A plywood cupboard door, 22 mm thick and 380 high, needs its hinge-side edge covered and made ready for two butt hinges. The door is 318 mm wide overall and weighs about 2 kg.

Measure from the door's front face and its mid-height. The hinge pins run 2 mm in front of the face. The hinges are centred 121 mm above and below the middle. Each leaf is 50 mm long, 20 wide from the pin line and 1.5 thick, with two 3 x 16 screws 13 mm from the pin line and 34 apart. The leaf must lie flush.

Besides the door's weight, allow a 100 N pull. The edge shows when the door is open, in a room with teak furniture. Two doors per cabinet: 400 a year.

Teak covers the plies and matches the room. At 5 mm the strip is thick enough to let the leaf in without reaching the plywood: the 1.5 mm recess leaves 3.5 mm.

Hung by its weight, the door pulls each hinge sideways with only 2 x 9.81 x 160 / 242 = 13 N. The 100 N pull matters more, so the screws shouldn't rely on the strip. Their 2.1 mm pilot holes pass right through it, and the screws bite into the door's core. They fall 11 mm from the face, in the middle of the thickness.

The recesses are 50.4 mm long with 3 mm corners for the cutter. They are open at the front for the knuckles and stop 18.2 mm back, leaving 3.8 mm of teak that hides the leaf's rear edge. The strip is 380 x 22 mm, sawn, routed and drilled before it is glued on.

CAD program (CadQuery, mm):

```python
"""Door hinge edging. The origin is in the middle of its outer face; x runs along the door's height, and the door's front face is at y = -11."""

import cadquery as cq

PANEL = 22
UPPER_H = 384
EDGING = 5
PLAY = 0.2
GAP = 2
PILOT = 2.1
PILOT_DEPTH = 17
DOOR_H = UPPER_H - 2 * GAP
HINGE_L, LEAF_W, LEAF_R, LEAF_MARGIN, HINGE_SCREWS = 50, 20, 3, 7, 34  # 50 mm butt hinge
LEAF_T = 1.5
PIN_Y = -2
HINGE_Z = (-121, 121)


def pair(pitch):
    return -pitch / 2, pitch / 2


def recess(length, width, radius, depth):
    return (
        cq.Workplane("XY")
        .rect(length, width)
        .extrude(-depth)
        .edges("|Z")
        .fillet(radius)
    )


def leaf_screws(width):
    return [(x, width - LEAF_MARGIN) for x in pair(HINGE_SCREWS)]


def hinge_seat(width, depth):
    pilots = (
        cq.Workplane("XY")
        .pushPoints(leaf_screws(width))
        .circle(PILOT / 2)
        .extrude(-PILOT_DEPTH)
    )
    return recess(HINGE_L + 2 * PLAY, 2 * (width + PLAY), LEAF_R, depth).union(pilots)


def make_edging(length, width):
    """A plain strip under z = 0."""
    return cq.Workplane("XY").rect(length, width).extrude(-EDGING)


EDGING_HINGES = [(x, PIN_Y - PANEL / 2, 0) for x in HINGE_Z]

strip = make_edging(DOOR_H, PANEL)
for hinge in EDGING_HINGES:
    strip = strip.cut(hinge_seat(LEAF_W, LEAF_T).translate(hinge))

result = strip
```
